- Softens the end stop of an air-driven rotary table. A steel piston end, Ø10, lands on it.
- Each landing brings 0.025 J, and the air keeps pushing with 254 N at 0.5 MPa or 509 N at 1.0 MPa.
- It sits in the tip of a steel stop bolt: a cup Ø7.2 and 2.4 deep, then a blind Ø4 hole 4.6 deep from the cup's floor. The hole widens to Ø5 between 2 and 4 mm from that floor.
- The stop may move by no more than 1.4 mm when the pad is completely worn away.
- It must stay in by itself and be replaceable by hand.
- 12,000 a year, 0 to 60 °C, greasy air.

I need a tough, springy material that can be moulded with a barb, so it is urethane of 95 Shore A, injection moulded.

The head is Ø6.8 × 3.2, so it stands 0.8 mm out of the cup. That is also all the stop can shift if the pad wears away, within the 1.4 allowed. The 0.2 mm gap round it lets it bulge. After about 0.5 mm the urethane fills the cup and stiffens sharply, so 509 N is carried as 509 / 40.7 = 12.5 MPa by confined material. Whether it lands softly enough at 1.0 MPa must be tested.

A Ø4 stem ends in a Ø4.8 barb that snaps into the Ø5 undercut. A Ø1.5 hole right through lets the trapped air out, and lets the barb fold inward as it passes the Ø4 hole.

The model, in build123d:

```python
"""Cushion pad. The back of its head lies on z = 0."""

from build123d import *

LEAD = 0.5
PAD_D, PAD_T = 6.8, 3.2  # urethane, 95 Shore A: gives about 0.35 at 0.5 MPa, and fills the cup at 0.5, before the piston meets its rim
PAD_STEM_D, PAD_STEM_L, PAD_BARB_D, PAD_BARB_L, PAD_TIP_D = 4, 2, 4.8, 1.8, 3.6  # the barb snaps into an undercut
PAD_VENT_D = 1.5  # lets the air out from behind the pad


def half_section(points, plane=Plane.XZ):
    """The section of a turned piece, to be revolved."""
    with BuildSketch(plane) as section:
        with BuildLine():
            Polyline(*points, close=True)
        make_face()
    return section.sketch


vent, stem, barb, tip_z = PAD_VENT_D / 2, PAD_STEM_D / 2, PAD_BARB_D / 2, PAD_STEM_L + PAD_BARB_L
with BuildPart() as pad:
    revolve(half_section([
        (vent, -PAD_T), (PAD_D / 2, -PAD_T), (PAD_D / 2, 0), (stem, 0), (stem, PAD_STEM_L), (barb, PAD_STEM_L), (barb, PAD_STEM_L + LEAD),
        (PAD_TIP_D / 2, tip_z), (vent, tip_z)]), Axis.Z)
    fillet(pad.faces().sort_by(Axis.Z)[0].outer_wire().edges(), LEAD)

result = pad.part
```
